Two fans air a robot's hull through slots in its upright rear panel. Each group of slots needs a cover against rain and splashes.

From the fan's axis, on the panel's outer face:
- The slots lie within an 80 mm circle and have 2,870 mm² of open area. The cover must not throttle them.
- A round filter pad, 86 mm across and 8 mm thick, sticks to the panel over the slots. It is changed by hand from outside.
- The panel has four M4 threads, 114 mm apart across and 48 mm apart in height.
- Free space: 75 mm to each side, 60 mm up and down. Tow eyes beside it stand out 64 mm; stay behind them.

The number needed is 40 a year.

Rain comes from above and from the sides, so the hood is closed there and in front, and open only at the bottom. The opening is 92 mm wide and 34 mm deep, or 3,130 mm², a little more than the slots. The same depth leaves 26 mm of air in front of the filter.

At 92 × 96 mm the hood clears the pad by at least 3 mm all round. It stands out 35.5 mm, well behind the tow eyes.

I cut it from 1.5 mm aluminium and fold it in one piece: front, top, two sides, and an ear along each side that lies flat on the panel. Folding alone leaves the two top corners open to rain: each has a seam of about 0.3 mm, and a hole of about 3 mm where front, top and side meet. Both corners must be welded shut along their whole length before painting. Forty a year don't pay for a mould. Soft 5052 sheet folds to a 2 mm inside radius without cracking. Four 4.5 mm holes in the ears take the screws, and undoing them is all it takes to change the filter. Paint matches it to the panel.

The model, in CadQuery:

```python
"""Fan hood."""

import cadquery as cq

SEAM_GAP = 0.2
BEND_RELIEF = 1
CLEARANCE = {3: 3.4, 4: 4.5, 5: 5.5, 6: 6.6, 8: 9, 10: 11, 12: 13.5}
SHELL_R = 2
HOOD_W = 92
HOOD_H = 96
HOOD_D = 34
HOOD_T = 1.5
HOOD_EAR = 18

x, y = HOOD_W / 2, HOOD_H / 2
outer_r = SHELL_R + HOOD_T
top = HOOD_D + HOOD_T
bend_x, bend_y, bend_z = x - SHELL_R, y - SHELL_R, HOOD_D - SHELL_R
ear_x = x + outer_r


def block(low, high):
    """A box between two opposite corners."""
    size = [b - a for a, b in zip(low, high)]
    return cq.Workplane("XY", origin=low).box(*size, centered=False)


# Half of the front, with its side wall and ear
half = (
    cq.Workplane("XZ", origin=(0, -y, 0))
    .moveTo(0, HOOD_D)
    .lineTo(bend_x, HOOD_D)
    .tangentArcPoint((x, bend_z), relative=False)
    .lineTo(x, outer_r)
    .tangentArcPoint((ear_x, 0), relative=False)
    .lineTo(x + HOOD_EAR + 2, 0)
    .lineTo(x + HOOD_EAR + 2, HOOD_T)
    .lineTo(ear_x, HOOD_T)
    .tangentArcPoint((x + HOOD_T, outer_r), relative=False)
    .lineTo(x + HOOD_T, bend_z)
    .tangentArcPoint((bend_x, top), relative=False)
    .lineTo(0, top)
    .close()
    .extrude(-HOOD_H)
)

# Room for the end flange, the bend relief and the corner seam
half = (
    half
    .cut(block((-1, bend_y, HOOD_D - 1), (bend_x, y + 1, top + 1)))
    .cut(block((bend_x, bend_y - BEND_RELIEF, bend_z), (ear_x, y + 1, top + 1)))
    .cut(block((x - 1, y - SEAM_GAP, -1), (ear_x, y + 1, bend_z)))
)

# End flange and its bend
end_bend = (
    cq.Workplane("YZ")
    .moveTo(bend_y, top)
    .lineTo(bend_y, HOOD_D)
    .radiusArc((y, bend_z), SHELL_R)
    .lineTo(y + HOOD_T, bend_z)
    .radiusArc((bend_y, top), -outer_r)
    .close()
    .extrude(bend_x - BEND_RELIEF, both=True)
)
end_flange = block((-x + SEAM_GAP, y, 0), (x - SEAM_GAP, y + HOOD_T, bend_z))

hood = half.mirror("YZ", union=True).union(end_bend).union(end_flange)

# Screw holes in the ears
hood = (
    hood.copyWorkplane(cq.Workplane("XY", origin=(0, 0, HOOD_T)))
    .rarray(HOOD_W + HOOD_EAR + 4, HOOD_H / 2, 2, 2)
    .hole(CLEARANCE[4], 4)
)

result = hood
```
